- Swings ±130° in a robot's forearm fork and houses the last axis's motor. Datum: the middle of the fork on the bend axis; x to the tool, y along the axis to the drive side.
- Fork: 82 mm between cheeks, root 115 mm behind the axis.
- Drive side: reducer output, face at y = 33, pilot 48 by 4 mm, six M4 (class 12.9, on 9 mm hardened washers) and a 3 mm dowel on a 30 mm circle. Peak 53 N m.
- Other side: ball bearing, 47 mm outside, from y = −39 to −32. Two 5 mm leads enter through its middle.
- Front, at x = 52: a 56 mm spigot, 4 mm long, and eight M3 on 65 mm.
- Motor: 40 mm square, from x = 48 back to −52, with 6 mm plugs on top; it goes in from the front. Its leads turn round behind it with 16 mm bends.
- Zero mark: a 2 mm dot on top, over the axis; with the bend at zero it lines up with a dot on the drive side's cheek.
- Carries 6 kg at 206 mm. IP54. 300 a year.

This is a hollow box with machined seats on four sides, and its weight counts at the end of the arm. A356-T6, sand-cast on its side round one core and milled from four sides, with the zero mark drilled from above, gives that at 300 a year.

The body is about 76 mm wide, which leaves 3 mm to each cheek, or 2 mm at the bearing's face, with walls of 6 to 9 mm. Two places are thinner: a ring round the web behind the reducer's output, 3.5 mm, which 53 N m shear with only 5 MPa, and the lip behind the bearing, 2.5 mm. The tail ends 98 mm behind the axis. Even with a 3 mm lid its corner sweeps 109 mm, 6 mm short of the fork's root, and the leads get 46 mm behind the motor to turn in.

A solid web 7 mm thick backs the reducer's output. Six M4 at 6 kN, friction 0.15 and 15 mm radius hold 81 N m against 53. Their heads lie inside, so they are driven across the body through the 43 mm hole behind the bearing's seat, before the bearing goes in. The dowel is pressed into the web. The bearing's seat is K7, because the outer ring is pressed home there. That is a transition fit, from 0.018 mm tight to 0.018 mm loose, so a ring that slides in gets retaining compound.

The model, in build123d:

```python
"""Wrist body."""

import math
from bisect import bisect
from functools import cache
from itertools import accumulate
from typing import NamedTuple
from build123d import *

DRAFT, STOCK = 1.5, 3  # degrees; metal left on faces that are machined
FORK_SEAT = 52
WRIST_TAIL = -98
WRIST_FRONT = 52
WRIST_Y = 38
WRIST_Z = 45
ADAPTER_T = 8
SMALL_DOWEL = 3
SMALL_DOWEL_L = 10
BEND_OUTPUT = 48
BEND_FACE = 19
BEND_OUTPUT_PCD = 30
TWIST_PILOT = 56
TWIST_PCD = 65
BEARING_D = 47
BEARING_W = 7
FIT = 0.02  # what a pilot's seat is larger than the pilot
ZERO_DOT = 2
MILL_POINT, JIG_POINT = 140, 118  # degrees at the points of the drills
PITCH = {3: 0.5, 4: 0.7, 5: 0.8, 6: 1, 8: 1.25, 10: 1.5, 12: 1.75, 16: 2, 20: 2.5, 25: 1.5, 40: 1.5}
CLEAR = {3: 3.4, 4: 4.5, 5: 5.5, 6: 6.6, 8: 9, 10: 11, 12: 13.5, 16: 18}
X, Y, Z = Vector(1, 0, 0), Vector(0, 1, 0), Vector(0, 0, 1)


def facing(origin, z, x=None):
    """The place at origin whose z points that way."""
    return Plane(origin, x or (Y if abs(z.X) > 0.9 else X), z).location


def at(place, *point):
    return (place * Pos(*point)).position


J5_ON_WRIST = facing((0, FORK_SEAT, 0), -Y)
J6 = facing((WRIST_FRONT + ADAPTER_T, 0, 0), X)


def corners(*points):
    """The corner circles (x, y, r) of a polygon (x, y, radius) that runs anticlockwise; r is negative at an inside corner."""
    circles = []
    for a, b, c in zip(points[-1:] + points, points, points[1:] + points[:1]):
        back, on = (Vector(*a[:2]) - Vector(*b[:2])).normalized(), (Vector(*c[:2]) - Vector(*b[:2])).normalized()
        centre = Vector(*b[:2]) + (back + on).normalized() * (b[2] / math.sin(math.radians(back.get_angle(on)) / 2))
        circles.append((centre.X, centre.Y, math.copysign(b[2], on.cross(back).Z)))
    return circles


def box_corners(x0, y0, x1, y1, r):
    return corners((x0, y0, r), (x1, y0, r), (x1, y1, r), (x0, y1, r))


def tangents(circles, inset=0):
    """The straight runs (start, end) of a band laid round the circles."""
    runs = []
    for (x0, y0, r0), (x1, y1, r1) in zip(circles, circles[1:] + circles[:1]):
        a = math.atan2(y1 - y0, x1 - x0) - math.acos((r0 - r1) / math.hypot(x1 - x0, y1 - y0))
        runs.append([(x + (r - inset) * math.cos(a), y + (r - inset) * math.sin(a)) for x, y, r in ((x0, y0, r0), (x1, y1, r1))])
    return runs


def outline(circles, inset=0):
    """A closed wire of lines and arcs round the circles."""
    if len(circles) == 1:
        return Wire.make_circle(circles[0][2] - inset, Plane((*circles[0][:2], 0)))
    runs, edges = tangents(circles, inset), []
    for (start, end), (following, _) in zip(runs, runs[1:] + runs[:1]):
        edges.append(Edge.make_line(start, end))
        if math.dist(end, following) > 1e-6:
            edges.append(Edge.make_tangent_arc(end, Vector(end) - Vector(start), following))
    return Wire(edges)


def across(axis, level):
    """The plane square to an axis: (y, z) across X, (x, z) across Y, (x, y) across Z."""
    return Plane.YZ.offset(level) if axis.X else Plane.XZ.offset(-level) if axis.Y else Plane.XY.offset(level)


def prism(axis, circles, start, end, inset=0):
    """An outline drawn straight along X, Y or Z from one level to another."""
    return Solid.extrude(across(axis, start) * Face(outline(circles, inset)), axis * (end - start))


def slab(axis, circles, start, end, edge=0, inset=0, draft=DRAFT):
    """The same with draft: it narrows toward its end, where the edge is rounded."""
    lean = abs(end - start) * math.tan(math.radians(draft))
    solid = Solid.make_loft([across(axis, start) * outline(circles, inset), across(axis, end) * outline(circles, inset + lean)], ruled=True)
    return solid.fillet(edge, [e for e in solid.edges() if abs(e.center().dot(axis) - end) < 1e-3]) if edge else solid


def turned(*steps):
    """A round solid about z through (diameter, z) points; it is closed along the axis unless the first point comes again."""
    points = [(d / 2, 0, z) for d, z in steps]
    points = points[:-1] if points[0] == points[-1] else [(0, 0, steps[0][1]), *points, (0, 0, steps[-1][1])]
    points = [p for p, q in zip(points, points[1:] + points[:1]) if math.dist(p, q) > 1e-6]
    return Solid.revolve(Face(Wire.make_polygon(points)), 360, Axis.Z)


def section(x, y0, y1, z0, z1, n, mid, slope):
    """The outline across X at x: y0 to y1 wide at height mid, z0 to z1 high. n: 2 an ellipse, 6 nearly square. Both halves lean in from mid by slope."""
    y, half, edges = (y0 + y1) / 2, (y1 - y0) / 2, []
    for high in (z1 - mid, z0 - mid):
        lean = min(slope * abs(high), 0.6 * half)
        turns = [k * math.pi / 400 for k in range(401)]
        rise = [abs(math.sin(t)) ** (2 / n) if 0 < k < 400 else 0 for k, t in enumerate(turns)]
        fine = [Vector(x, y + (half - lean * r) * math.copysign(abs(math.cos(t)) ** (2 / n), math.cos(t)), mid + high * r) for t, r in zip(turns, rise)]
        run = [0, *accumulate((b - a).length for a, b in zip(fine, fine[1:]))]
        spots = [(bisect(run, s := run[-1] * k / 12) - 1, s) for k in range(1, 12)]
        points = [fine[0], *(fine[i] + (fine[i + 1] - fine[i]) * ((s - run[i]) / (run[i + 1] - run[i])) for i, s in spots), fine[-1]]
        ways = [Vector(0, -lean, sense * high).normalized() * (run[-1] / 12) for sense in (1, -1)]
        edges.append(Edge.make_spline(points, ways, parameters=list(range(13)), scale=False))
    return Wire(edges)


def even(rows):
    """Rows at even steps, on curves that pass through the given ones and never overshoot them."""
    steps = [math.hypot(b[0] - a[0], max(abs(v - u) for u, v in zip(a[1:5], b[1:5]))) for a, b in zip(rows, rows[1:])]
    rates = [[(v - u) / h for u, v in zip(a, b)] for a, b, h in zip(rows, rows[1:], steps)]
    slopes = [rates[0], *([2 * p * q / (p + q) if p * q > 0 else 0 for p, q in zip(a, b)] for a, b in zip(rates, rates[1:])), rates[-1]]
    out, count = [], min(max(round(sum(steps) / 15), 12), 44)
    for i in range(count):
        s, k = i * sum(steps) / (count - 1), 0
        while k < len(steps) - 1 and s > steps[k]:
            s, k = s - steps[k], k + 1
        t, h = s / steps[k], steps[k]
        out.append([(1 + 2 * t) * (1 - t) ** 2 * a + t * (1 - t) ** 2 * h * p + t * t * (3 - 2 * t) * b + t * t * (t - 1) * h * q for a, b, p, q in zip(rows[k], rows[k + 1], slopes[k], slopes[k + 1])])
    return out


def barrel_end(row, depth):
    """Rows that close a body with a half round about its thickness."""
    x, y0, y1, z0, z1, n = row[:6]
    y, mid = (y0 + y1) / 2, row[6]
    return [(x + depth * (1 - math.sqrt(1 - f * f)), y + (y0 - y) * f, y + (y1 - y) * f, *(mid + (z - mid) * (1 - (1 - f) ** 4 * 1.3) for z in (z0, z1)), n, mid)
            for f in (0.12, 0.2, 0.3, 0.4, 0.5, 0.6, 0.7, 0.8, 0.87, 0.93, 0.97, 0.99, 1)]


def body(rows, plane, mid=0, wall=0, ends=None):
    """A smooth solid through rows (along, across from, across to, thickness from, thickness to, fullness), parted at mid; with wall, the room inside it."""
    rows = [(x, y0 + wall, y1 - wall, z0 + wall, z1 - wall, n, mid) for x, y0, y1, z0, z1, n in rows]
    if ends:
        rows = barrel_end(rows[0], ends[0]) + rows[1:-1] + barrel_end(rows[-1], -ends[1])[::-1]
    rows = even(rows)
    near = [(rows[max(k - 1, 0)], rows[min(k + 1, len(rows) - 1)]) for k in range(len(rows))]
    steep = [min(math.hypot(1, max(abs(b[1] - a[1]), abs(b[2] - a[2])) / (b[0] - a[0])), 4) for a, b in near]
    return Solid.make_loft([plane * section(*r, math.tan(math.radians(DRAFT)) * s) for r, s in zip(rows, steep)])


LYING = Plane((0, 0, 0), X, Y)  # rows run along x, across is -z, thickness is y


class Flat(NamedTuple):
    """A face or the floor of a pocket: all within the outline is taken off, up to rise above it."""
    name: str
    out: Vector
    level: float
    circles: list
    rise: float = 2 * STOCK
    frame: Location = Pos()
    cored: float = 0

    def solids(self):
        sense = sum(self.out)
        return [self.frame * prism(self.out * sense, self.circles, self.level, self.level + sense * self.rise)]


class Seat(NamedTuple):
    """A bore from a mouth, with its lead-in chamfer; cored is the hole that the casting has there."""
    name: str
    mouth: Vector
    out: Vector
    d: float
    depth: float
    cored: float = 0
    lead: float = 0.8
    rise: float = 0

    def solids(self):
        top = [(self.d + 2 * self.lead, 0)] if self.lead else [(self.d, self.rise)]
        return [facing(self.mouth, self.out) * turned((self.d, -self.depth), (self.d, -self.lead), *top)]


class Holes(NamedTuple):
    """Drilled, tapped or reamed holes; sink is the (diameter, height) of a counterbore or spot face above each mouth, and lead the chamfer on it."""
    name: str
    mouths: list
    out: Vector
    d: float
    depth: float
    kind: str = "drill"
    through: bool = True
    sink: tuple = None
    jig: bool = False
    lead: float = 0

    @property
    def drill(self):
        return {"tap": round(self.d - PITCH.get(self.d, 0) + 0.01, 1), "ream": self.d - 0.2}.get(self.kind, self.d)

    @property
    def drilled(self):
        return self.depth + (0 if self.through else {"tap": 2 * PITCH.get(self.d, 0), "ream": 0 if self.jig else 1}.get(self.kind, 0))

    def solids(self):
        cone = self.drill / 2 / math.tan(math.radians((JIG_POINT if self.jig else MILL_POINT) / 2))
        point = [] if self.through else [(0, -self.drilled - cone), (self.drill, -self.drilled), (self.drill, -self.depth)]
        top = [(self.sink[0], 0), (self.sink[0], self.sink[1])] if self.sink else []
        hole = turned(*point, (self.d, -self.depth), (self.d, -self.lead), (self.d + 2 * self.lead, 0), *top)
        return [facing(mouth, self.out) * hole for mouth in self.mouths]


def machine(*features):
    """Takes the features out of the part that is being built."""
    if features:
        add([solid for feature in features for solid in feature.solids()], mode=Mode.SUBTRACT)


def ring(place, pcd, count, z=0, start=None):
    """Points on a bolt circle about the z of a place."""
    first = 180 / count if start is None else start
    return [at(place * Rot(0, 0, first + 360 * k / count), pcd / 2, 0, z) for k in range(count)]


def tapped(name, mouths, out, d, depth, **more):
    return Holes(name, mouths, out, d, depth, "tap", **{"through": False, **more})


def pinned(name, mouths, out, **more):
    """Reamed holes for half of a small dowel."""
    return Holes(name, mouths, out, SMALL_DOWEL, SMALL_DOWEL_L / 2 + 0.5, "ream", False, **more)


def zero_dot(mouth, out, depth, **more):
    return Holes("zero mark", [mouth], out, ZERO_DOT, depth, through=False, **more)


WRIST_ROWS = [(WRIST_TAIL - STOCK, -43, 43, -36, 36, 6), (-40, -44, 44, -37, 37, 6), (0, -WRIST_Z, WRIST_Z, -WRIST_Y, WRIST_Y, 6), (WRIST_FRONT + STOCK, -WRIST_Z, WRIST_Z, -WRIST_Y - 0.5, WRIST_Y + 0.5, 5)]
WRIST_WEB, WRIST_OUTPUT, BEARING_FACE = 7, FORK_SEAT - BEND_FACE, -WRIST_Y - 1
TAIL_SCREWS = [(WRIST_TAIL, y, z) for y in (-27, 27) for z in (-34, 34)]
WRIST_FAR = [Flat("J5 face", Y, WRIST_Y - 1, [(0, 0, 30)], 5), Seat("J5 output seat H7", Vector(0, WRIST_Y - 1, 0), Y, BEND_OUTPUT + FIT, WRIST_Y - 1 - WRIST_OUTPUT, 0, 0.5),
             Holes("J5 output screws", ring(J5_ON_WRIST, BEND_OUTPUT_PCD, 6, BEND_FACE), Y, CLEAR[4], WRIST_WEB), pinned("J5 dowel", ring(J5_ON_WRIST, BEND_OUTPUT_PCD, 1, BEND_FACE, 0), Y)._replace(depth=WRIST_WEB, through=True)]
WRIST_NEAR = [Flat("bearing face", -Y, BEARING_FACE, [(0, 0, 31)], 4), Seat("bearing seat K7", Vector(0, BEARING_FACE, 0), -Y, BEARING_D - 0.01, BEARING_W, BEARING_D - 4, 0.5),
              Flat("under the screw heads", -Y, WRIST_OUTPUT - WRIST_WEB, [(0, 0, 20)], 4)]
WRIST_NOSE = [Flat("front face", X, WRIST_FRONT, box_corners(-60, -66, 60, 66, 25), 6), Seat("adapter seat H7", Vector(WRIST_FRONT, 0, 0), X, TWIST_PILOT, 14, TWIST_PILOT - 2 * STOCK, 0.5),
              tapped("J6 case screws", ring(J6, TWIST_PCD, 8, -ADAPTER_T), X, 3, 10)]
WRIST_BACK = [Flat("tail face", -X, WRIST_TAIL, box_corners(-60, -66, 60, 66, 25), 6), tapped("tail cover screws", TAIL_SCREWS, -X, 3, 7)]
WRIST_ZERO = zero_dot((0, 24, WRIST_Z), Z, 3)


@cache
def wrist_skin():
    return body(WRIST_ROWS, LYING).fuse(slab(Y, [(0, 0, 29.5)], 3 - WRIST_Y, BEARING_FACE - STOCK))


@cache
def wrist_room():
    with BuildPart() as room:
        add(prism(X, box_corners(-29.5, -36, 29.5, 36, 20), WRIST_TAIL - 30, WRIST_FRONT - 13))
        add(slab(Y, [(0, 0, 22)], 40, WRIST_OUTPUT - WRIST_WEB - 2, draft=4), mode=Mode.SUBTRACT)
        add([prism(X, [(0, 0, TWIST_PILOT / 2 - STOCK)], 30, WRIST_FRONT + 30), prism(Y, [(0, 0, BEARING_D / 2 - 2)], -60, 0)])
    return room.part


with BuildPart() as wrist:
    add(wrist_skin())
    add(wrist_room(), mode=Mode.SUBTRACT)
    machine(*WRIST_FAR, *WRIST_NEAR, *WRIST_NOSE, *WRIST_BACK, WRIST_ZERO)

result = wrist.part
```
